This piece closes the gear room of a model-car servo and bolts it to the car. Heights start at its joint with the deck; y starts at the case's middle.

- Deck: 40 x 20 mm outline; spigot 17.64 x 37.64 mm at its foot, 2.5 high, 1° draft. Four 2 mm screws at x ±7.5, y ±17.5 reach 5.1 up. A 0.5 mm O-ring in the deck's top face seals against this piece's rim.
- Car: plate top at 3.4, opening 41 x 20.5 mm, 4.5 mm holes on 48 x 10 mm.
- Shaft, y 10, 5.99 mm: bearing 10 x 2.5 mm from 9.8, then a 0.7 mm O-ring; 240 N. The horn sweeps above 14.5.
- Gear pins, 2 mm: y -0.5, end 11.3, 230 N; y -9.5, end 11.0, 100 N. Gears end at 9.5.
- Shaft lug: 3 mm wide, radius 7.1, heights 6.9 to 9.5, toward +y at neutral. Stop it at ±90° against 2.06 N m.
- Clear a 14.1 mm wheel at y -0.5, 7.3 to 9.5, and a 16.6 mm wheel at y 10, 2.9 to 6.9.
- Label: 13.4 x 8.8 x 0.2 mm, let into the top at y -10.1.
- Splashes, crashes; 20,000 yearly.

Bearing, pins, stops and mounting all meet here, so I mould them as one piece in PA6-GF30 with walls of about 1.2 mm. The upper bearing's load then reaches the 2.2 mm tabs without crossing a joint.

The bearing presses into a 9.98 mm seat in a 12.4 mm housing. Above it a 7.15 mm gland squeezes the O-ring by 17%.

A bare pin would press on the nylon with 230 / (2 x 1.7) = 68 MPa. Moulded-in brass bushes of 5.5 x 2 mm and 3.5 x 1.6 mm keep both pins under 25 MPa.

The stops are two flat shoulders. Each touches the lug over about 2.0 x 2.3 mm, which is 76 MPa at full torque. They run on round the wheel into the side walls, and a web ties them to the bearing housing. Small cored holes thin their thickest part.

Gussets stiffen the tabs. The screws form their own threads in 1.7 mm pilots, 6 mm deep.

CAD program (CadQuery, mm):

```python
"""Cover. z = 0 is the foot of the servo's case; the joint with the deck, from which the brief counts heights, is at z = 23.2 (SEAM_Z)."""

import math
import cadquery as cq

LENGTH, WIDTH, CORNER_R = 40, 20, 1
DRAFT = 1
CAP_H, BAND_H, DECK_H = 5.5, 14.4, 3.3
DECK_Z = CAP_H + BAND_H
SEAM_Z = CAP_H + BAND_H + DECK_H
SCREW_X, SCREW_Y = 7.5, 17.5
SCREW_BOSS_R = 2
PILOT_D = 1.7
PILOT_DEPTH = 6
SCREW_PLACES = [(sx * SCREW_X, sy * SCREW_Y) for sx in (-1, 1) for sy in (-1, 1)]
LEAD_IN = 0.3
PLAY = 0.1
SHIFT = 0.4
PINION_2, WHEEL_3 = dict(module=0.4, teeth=11, shift=SHIFT), dict(module=0.4, teeth=34, shift=-SHIFT)
PINION_3, OUTPUT_WHEEL = dict(module=0.5, teeth=10, shift=SHIFT), dict(module=0.5, teeth=32, shift=-SHIFT)
OUTPUT_Y = 10
CENTRE_Y = OUTPUT_Y - PINION_3["module"] * (PINION_3["teeth"] + OUTPUT_WHEEL["teeth"]) / 2
TOWER_Y = CENTRE_Y - PINION_2["module"] * (PINION_2["teeth"] + WHEEL_3["teeth"]) / 2
WHEEL_1_W, WHEEL_2_W, WHEEL_3_W, OUTPUT_W = 1, 1.5, 2.2, 4  # face widths
WHEEL_GAP = 0.3
PINION_1_W, PINION_3_W = WHEEL_2_W + 2 * WHEEL_GAP, OUTPUT_W + 2 * WHEEL_GAP
PRESS = 0.02
END_PLAY = 0.05
CENTRE_BUSH, TOWER_BUSH = dict(d=5.5, length=2, boss_d=8.5), dict(d=3.5, length=1.6, boss_d=6)  # 23 and 20 MPa on the nylon at stall
BUSH_PROUD = 0.15
SEAT_FLOOR = 0.8
DECK_BUSH_Z = DECK_Z + SEAT_FLOOR
GEAR_1_Z = DECK_BUSH_Z + CENTRE_BUSH["length"] + END_PLAY
GEAR_3_Z = GEAR_1_Z + WHEEL_1_W + PINION_1_W + END_PLAY
WHEEL_3_Z = GEAR_3_Z + PINION_3_W
COVER_BUSH_Z = WHEEL_3_Z + WHEEL_3_W + 2 * END_PLAY
COVER_BUSHES = [(CENTRE_BUSH, CENTRE_Y), (TOWER_BUSH, TOWER_Y)]
BEARING_D = 10
BEARING_W = 2.5
OUTER_RING_BORE = 8.8
RING_RELIEF = 0.15
UPPER_BEARING_Z = 33
STOP_W = 3
GLAND_D = 7.15
GLAND_MOUTH_D = 7.7
GLAND_LEAD = 0.25
GLAND_TOP = 36.35
SHAFT_HOLE_D = 6.2
WALL, TOP_Z = 1.2, 35.7
TAB_Z, TAB_T, TAB_SPAN, TAB_R = 26.6, 2.2, 54, 1.5
MOUNT_X, MOUNT_Y, MOUNT_D, MOUNT_SLOT_W = 10, 48, 4.5, 2.6  # standard servo mounting, 48 x 10
GUSSET_T, GUSSET_H, GUSSET_L = 1.3, 2.5, 5.6
LEDGE = [(-21, 30.6), (-17.6, 30.6), (3.8, 35.1), (9.2, 35.1), (16.8, 31.6), (21, 31.6)]  # y, z of the side walls' top edge
LEDGE_BLEND_R, LEDGE_EDGE_R, LEDGE_ROOT_R = 4, 0.3, 0.5
HUMP_Z, HUMP_DRAFT, HUMP_EDGE_R = 29, 2, 0.8
HUMP_HALF, HUMP_NOSE_HALF, HUMP_WIDEST_Y, HUMP_END_Y, HUMP_CORNER_R = 9, 7, 8, 19, 2.5
NOSE = [(-22, 32.1), (-17.2, 32.6), (-15.3, TOP_Z)]  # y, z of nose and ramp
NOSE_BLEND_R, NOSE_ROUND_R, NOSE_ROUND_Z = 1.2, 1.7, 30.8
SHIELD_H, SHIELD_Y, SHIELD_END_Y, SHIELD_HALF, SHIELD_FRONT_HALF, SHIELD_END_HALF = 0.3, -5, 17.8, 7.85, 5.6, 5.4
RIDGES, RIDGE_PITCH, RIDGE_W, RIDGE_L, RIDGE_H, RIDGE_Y = 5, 1.8, 1.1, 6.6, 0.25, -1.2  # they run out toward the boss
BOSS_D, BOSS_TOP, RING_D, RING_TOP, WELL_D, WELL_Z = 14.5, 37, 11, 37.3, 8.7, 36.9
LABEL_W, LABEL_L, LABEL_R, LABEL_T, LABEL_Y, LABEL_PLAY = 13.4, 8.8, 1.3, 0.2, -10.1, 0.15
HOUSING_D, SHOULDER_X, SHOULDER_L, SHOULDER_Z, SHOULDER_ROOM = 12.4, 4.9, 6.5, 30.4, 0.4  # bearing housing and stop shoulders
SHOULDER_CORE_D, SHOULDER_CORE_L, SHOULDER_CORE_X, SHOULDER_CORE_Y, SHOULDER_CORE_H = 1.2, 3, 7.7, 5.6, 3.2
WEB_T = 2.5  # ties the bush bosses to each other and to the housing
DIE_R = 0.4


def level(z, y=0):
    return cq.Workplane("XY", origin=(0, y, z))


def tip_d(gear):
    return gear["module"] * (gear["teeth"] + 2 + 2 * gear["shift"])


def disc(d, height, y, z, taper=0):
    """A round post or bore on the centre line, from z up."""
    return level(z, y).circle(d / 2).extrude(height, taper=taper)


def rounded_rect(width, length, radius):
    return cq.Sketch().rect(width, length).vertices().fillet(radius)


def arc_middle(start, end):
    """The middle of the arc that leaves start along Y and runs to end."""
    dx, dy = start[0] - end[0], end[1] - start[1]
    r = (dx**2 + dy**2) / (2 * dx)
    half_turn = math.asin(dy / r) / 2
    return start[0] - r + r * math.cos(half_turn), start[1] + r * math.sin(half_turn)


def case_outline(z):
    return level(z).placeSketch(rounded_rect(WIDTH, LENGTH, CORNER_R))


def room_outline(z, wall, boss_r=SCREW_BOSS_R):
    """The inside of a case piece, with a screw boss blended into each corner."""
    room = (
        cq.Sketch()
        .rect(WIDTH - 2 * wall, LENGTH - 2 * wall)
        .push(SCREW_PLACES)
        .circle(boss_r, mode="s")
        .clean()
        .reset()
        .vertices("<X or >X or <Y or >Y")
        .fillet(DIE_R)
    )
    return level(z).placeSketch(room)


def side_view(points, radius, drop=0):
    """All that lies under a line of (y, z) points, with its corners blended."""
    line = [(y, z - drop) for y, z in points]
    side = (
        cq.Sketch()
        .polygon([*line, (line[-1][0], DECK_Z), (line[0][0], DECK_Z), line[0]])
        .vertices("not(<X or >X)")
        .fillet(radius)
    )
    return cq.Workplane("YZ").placeSketch(side)


def hump_outline(inset=0):
    half, nose_half, nose_y = HUMP_HALF - inset, HUMP_NOSE_HALF - inset, NOSE[0][0]
    end_y, r = HUMP_END_Y - inset, HUMP_CORNER_R - inset
    return (
        level(HUMP_Z)
        .moveTo(nose_half, nose_y)
        .threePointArc(arc_middle((half, HUMP_WIDEST_Y), (nose_half, nose_y)), (half, HUMP_WIDEST_Y))
        .lineTo(half, end_y - r)
        .tangentArcPoint((half - r, end_y), relative=False)
        .lineTo(r - half, end_y)
        .tangentArcPoint((-half, end_y - r), relative=False)
        .lineTo(-half, HUMP_WIDEST_Y)
        .tangentArcPoint((-nose_half, nose_y), relative=False)
        .close()
    )


def cover_body():
    """The cover's outer form: side walls that end in a sloping ledge, and a hump with a ramp and a nose."""
    hump = (
        hump_outline()
        .extrude(RING_TOP - HUMP_Z, taper=HUMP_DRAFT)
        .intersect(side_view([*NOSE, (LENGTH / 2, TOP_Z)], NOSE_BLEND_R).extrude(WIDTH, both=True))
    )
    crown = hump.faces().filter(lambda f: f.normalAt().z > 0.3)
    hump = crown.edges().filter(lambda e: abs(e.Center().x) > 1 or e.Center().y > OUTPUT_Y).fillet(HUMP_EDGE_R)

    # The root of the hump is where it meets the ledge, which still runs out past the case
    body = side_view(LEDGE, LEDGE_BLEND_R).extrude(WIDTH, both=True).union(hump)
    ledge = body.faces().filter(
        lambda f: f.normalAt().z > 0.3 and max(f.BoundingBox().xmax, -f.BoundingBox().xmin) > WIDTH / 2
    )
    body = (
        ledge.edges()
        .filter(lambda e: abs(e.Center().x) < WIDTH / 2 and abs(e.Center().y) < LENGTH / 2)
        .fillet(LEDGE_ROOT_R)
    )

    # The case walls stand on TAB_Z; their upper edges are rounded
    body = body.intersect(case_outline(TAB_Z).extrude(RING_TOP - TAB_Z, taper=DRAFT))
    walls = body.faces().filter(lambda f: f.BoundingBox().zmin < HUMP_Z)
    body = walls.edges().filter(lambda e: e.BoundingBox().zmin > HUMP_Z).fillet(LEDGE_EDGE_R)

    r = NOSE_ROUND_R
    nose_round = (
        cq.Workplane("YZ", origin=(0, r - LENGTH / 2, NOSE_ROUND_Z))
        .moveTo(-r, 0)
        .lineTo(-2 * r, 0)
        .lineTo(-2 * r, 2 * r)
        .lineTo(0, 2 * r)
        .lineTo(0, r)
        .threePointArc((-r * math.sqrt(0.5), r * math.sqrt(0.5)), (-r, 0))
        .close()
        .extrude(WIDTH / 2, both=True)
    )
    return body.cut(nose_round)


def stop_shoulders():
    """Two cored blocks, against which the stop lug lies flat; they run on round wheel 3 into the side walls, and the upper bearing passes between them"""
    height, seat_h = TOP_Z - SHOULDER_Z, UPPER_BEARING_Z - SHOULDER_Z
    x, y = (WIDTH / 2 + SHOULDER_X) / 2, OUTPUT_Y - STOP_W / 2 - SHOULDER_L / 2
    blocks = (
        cq.Sketch()
        .push([(-x, y), (x, y)])
        .rect(WIDTH / 2 - SHOULDER_X, SHOULDER_L)
        .reset()
        .push([(0, CENTRE_Y)])
        .circle(tip_d(WHEEL_3) / 2 + SHOULDER_ROOM, mode="s")
        .reset()
    )
    cores = (
        level(SHOULDER_Z)
        .pushPoints([(-SHOULDER_CORE_X, SHOULDER_CORE_Y), (SHOULDER_CORE_X, SHOULDER_CORE_Y)])
        .slot2D(SHOULDER_CORE_L, SHOULDER_CORE_D, 90)
        .extrude(SHOULDER_CORE_H, taper=DRAFT)
    )
    return (
        level(SHOULDER_Z)
        .placeSketch(blocks)
        .extrude(height, taper=-DRAFT)
        .cut(disc(BEARING_D + LEAD_IN, seat_h, OUTPUT_Y, SHOULDER_Z, DRAFT))
        .cut(cores)
    )


def cover_room():
    """The gear room, a wall's thickness inside the outer form, less the housings, bosses and stops that hang in it."""
    ceiling, nose_y, nose_z = TOP_Z - WALL, WALL + LEAD_IN - LENGTH / 2, NOSE[1][1] - WALL
    ramp = [(nose_y, HUMP_Z - WALL), (nose_y + 0.1, nose_z - LEAD_IN), (NOSE[1][0] + WALL / 2, nose_z), (NOSE[2][0] + WALL / 2, ceiling), (LENGTH / 2, ceiling)]
    upper = (
        hump_outline(WALL)
        .extrude(TOP_Z - HUMP_Z, taper=HUMP_DRAFT)
        .intersect(side_view(ramp, DIE_R).extrude(WIDTH, both=True))
    )
    room = (
        side_view(LEDGE, LEDGE_BLEND_R, WALL)
        .extrude(WIDTH, both=True)
        .union(upper)
        .intersect(room_outline(SEAM_Z, WALL).extrude(TOP_Z - SEAM_Z, taper=DRAFT))
    )
    housing_h = TOP_Z - UPPER_BEARING_Z
    room = room.cut(disc(HOUSING_D, housing_h, OUTPUT_Y, UPPER_BEARING_Z, -DRAFT))
    # ties the stop shoulders to the housing and the side walls
    tie = level(UPPER_BEARING_Z, OUTPUT_Y - STOP_W / 4).rect(WIDTH, STOP_W / 2).extrude(housing_h, taper=-DRAFT)
    room = room.cut(tie)
    for size, y in COVER_BUSHES:
        room = room.cut(disc(size["boss_d"], TOP_Z - COVER_BUSH_Z, y, COVER_BUSH_Z + BUSH_PROUD, -DRAFT))
    web = level(UPPER_BEARING_Z + PLAY, TOWER_Y).box(WEB_T, OUTPUT_Y - TOWER_Y, housing_h, centered=(True, False, False))
    return room.cut(web).cut(stop_shoulders())


def seat(d, depth, lead_in=LEAD_IN):
    """A blind seat from z = 0 up, with a lead-in at its mouth."""
    return (
        cq.Workplane("XZ")
        .polyline([(0, 0), (d / 2 + lead_in / 2, 0), (d / 2, lead_in), (d / 2, depth), (0, depth)])
        .close()
        .revolve(360, (0, 0, 0), (0, 1, 0))
    )


body, room = cover_body(), cover_room()
shield_top, tab_top, bearing_top = TOP_Z + SHIELD_H, TAB_Z + TAB_T, UPPER_BEARING_Z + BEARING_W
cover = body.union(case_outline(TAB_Z).extrude(SEAM_Z - TAB_Z, taper=DRAFT))

# Mounting tabs with slotted holes and gussets
cover = (
    cover.union(level(TAB_Z).placeSketch(rounded_rect(WIDTH, TAB_SPAN, TAB_R)).extrude(TAB_T, taper=DRAFT))
    .cut(level(TAB_Z).rarray(MOUNT_X, MOUNT_Y, 2, 2).circle(MOUNT_D / 2).extrude(TAB_T))
    .cut(level(TAB_Z).rarray(MOUNT_X, TAB_SPAN, 2, 2).rect(MOUNT_SLOT_W, TAB_SPAN - MOUNT_Y).extrude(TAB_T))
)
root = LENGTH / 2 - WALL / 2
gusset = (
    cq.Workplane("YZ")
    .polyline([(root, tab_top), (root + GUSSET_L + WALL / 2, tab_top), (LENGTH / 2 - 0.2, tab_top + GUSSET_H), (root, tab_top + GUSSET_H)])
    .close()
    .extrude(GUSSET_T / 2, both=True)
)
cover = cover.union(gusset).union(gusset.mirror("XZ"))

# Shield, ridges, shaft boss and label recess
shield = (
    level(TOP_Z)
    .moveTo(SHIELD_FRONT_HALF, SHIELD_Y)
    .threePointArc(arc_middle((SHIELD_HALF, HUMP_WIDEST_Y), (SHIELD_FRONT_HALF, SHIELD_Y)), (SHIELD_HALF, HUMP_WIDEST_Y))
    .lineTo(SHIELD_HALF, OUTPUT_Y + 1)
    .tangentArcPoint((SHIELD_END_HALF, SHIELD_END_Y), relative=False)
    .lineTo(-SHIELD_END_HALF, SHIELD_END_Y)
    .threePointArc(arc_middle((-SHIELD_HALF, OUTPUT_Y + 1), (-SHIELD_END_HALF, SHIELD_END_Y)), (-SHIELD_HALF, OUTPUT_Y + 1))
    .lineTo(-SHIELD_HALF, HUMP_WIDEST_Y)
    .tangentArcPoint((-SHIELD_FRONT_HALF, SHIELD_Y), relative=False)
    .close()
    .extrude(SHIELD_H)
)
ridges = (
    level(shield_top, RIDGE_Y)
    .rarray(RIDGE_PITCH, 1, RIDGES, 1)
    .box(RIDGE_W, RIDGE_L, RIDGE_H, centered=(True, True, False))
    .edges("|Z")
    .fillet(DIE_R)
)
run_out = (
    cq.Workplane("YZ", origin=(0, RIDGE_Y, shield_top))
    .polyline([(-RIDGE_L / 2, RIDGE_H), (RIDGE_L / 2 - DIE_R, 0), (RIDGE_L / 2, 0), (RIDGE_L / 2, RIDGE_H)])
    .close()
    .extrude(RIDGES * RIDGE_PITCH / 2, both=True)
)
boss = disc(BOSS_D, BOSS_TOP - shield_top, OUTPUT_Y, shield_top, 3 * DRAFT).faces(">Z").edges().fillet(LEDGE_EDGE_R)
label = (
    level(TOP_Z, LABEL_Y)
    .placeSketch(rounded_rect(LABEL_W + 2 * LABEL_PLAY, LABEL_L + 2 * LABEL_PLAY, LABEL_R + LABEL_PLAY))
    .extrude(-LABEL_T)
)
cover = (
    cover.union(shield)
    .union(ridges)
    .cut(run_out)
    .union(boss)
    .union(disc(RING_D, RING_TOP - BOSS_TOP, OUTPUT_Y, BOSS_TOP))
    .cut(disc(WELL_D, RING_TOP - WELL_Z, OUTPUT_Y, WELL_Z))
    .cut(label)
)

# Gear room, bearing seat, seal gland, bush seats and screw pilots
cover = (
    cover.cut(room)
    .cut(seat(BEARING_D - PRESS, BEARING_W).translate((0, OUTPUT_Y, UPPER_BEARING_Z)))
    .cut(disc(OUTER_RING_BORE, RING_RELIEF, OUTPUT_Y, bearing_top))
    .cut(cq.Workplane(obj=cq.Solid.makeCone(GLAND_MOUTH_D / 2, GLAND_D / 2, GLAND_LEAD, cq.Vector(0, OUTPUT_Y, bearing_top))))
    .cut(disc(GLAND_D, GLAND_TOP - bearing_top, OUTPUT_Y, bearing_top))
    .cut(disc(SHAFT_HOLE_D, RING_TOP - bearing_top, OUTPUT_Y, bearing_top))
)
for size, y in COVER_BUSHES:
    cover = cover.cut(disc(size["d"], size["length"], y, COVER_BUSH_Z))
for x, y in SCREW_PLACES:
    cover = cover.cut(seat(PILOT_D, PILOT_DEPTH).translate((x, y, SEAM_Z)))

result = cover
```
